The underside of the robot's base has a round service opening, 190 mm across, closed by a flat steel disc. The room above is purged with air at about 5 kPa, and must keep out solvent, overspray and wash water to IP65. Design the seal.

The disc is 232 across and 3 thick. It sits in a recess of 236 and is held by six M6 screws on a 212 circle. Allow 1 mm between the disc and its seat when tightened. The cover comes off now and then for service, at 0 to 40 °C. Yearly need: 200.

Solvent rules out common rubbers, so the gasket is FKM. It stands petrol and aromatics such as xylene, but ketones and esters, such as the acetone and butyl acetate in many thinners, swell it. Splashes reach only its outer edge. Where such thinners are used, look at the ring each time the cover is off, and change it if it has swollen or gone soft. Sheet of 1.2 mm closes to the 1 mm gap with 17% squeeze.

It is a flat ring, 232 outside to match the disc and 192 inside, so its edge lies 1 mm clear of the opening all round before the screws are tightened. Rubber keeps its volume: closed to 1 mm, the 20 mm band widens to as much as 24, or 2 mm at each edge. It may then stand 1 mm into the opening, where it touches nothing. Six 6.6 holes pass the screws. Each leaves 6.7 mm of rubber on either side, so the seal runs unbroken past the screws.

A steel-rule die cuts outline and holes in one stroke. For 200 flat rings a year a moulding tool would bring nothing.

CAD program (OpenSCAD, mm):

```openscad
// Floor gasket.

$fn = 360;

CLEAR_M6 = 6.6;

GASKET_SHEET = 1.2;
FLOOR_HOLE_D = 190;
FLOOR_COVER_D = 232;
FLOOR_POINTS = circle_of(6, 212);

eps = 0.01;

function polar(r, angle) = [r * cos(angle), r * sin(angle)];

function circle_of(count, d, start = 0) =
    [for (k = [0 : count - 1]) polar(d / 2, start + 360 * k / count)];

module gasket(sketch_d, window_d, holes, d, thick) {
    linear_extrude(thick)
        difference() {
            circle(d = sketch_d);
            circle(d = window_d);
            for (p = holes)
                translate(p)
                    circle(d = d, $fn = 96);
        }
}

gasket(FLOOR_COVER_D, FLOOR_HOLE_D + 2, FLOOR_POINTS, CLEAR_M6, GASKET_SHEET);
```
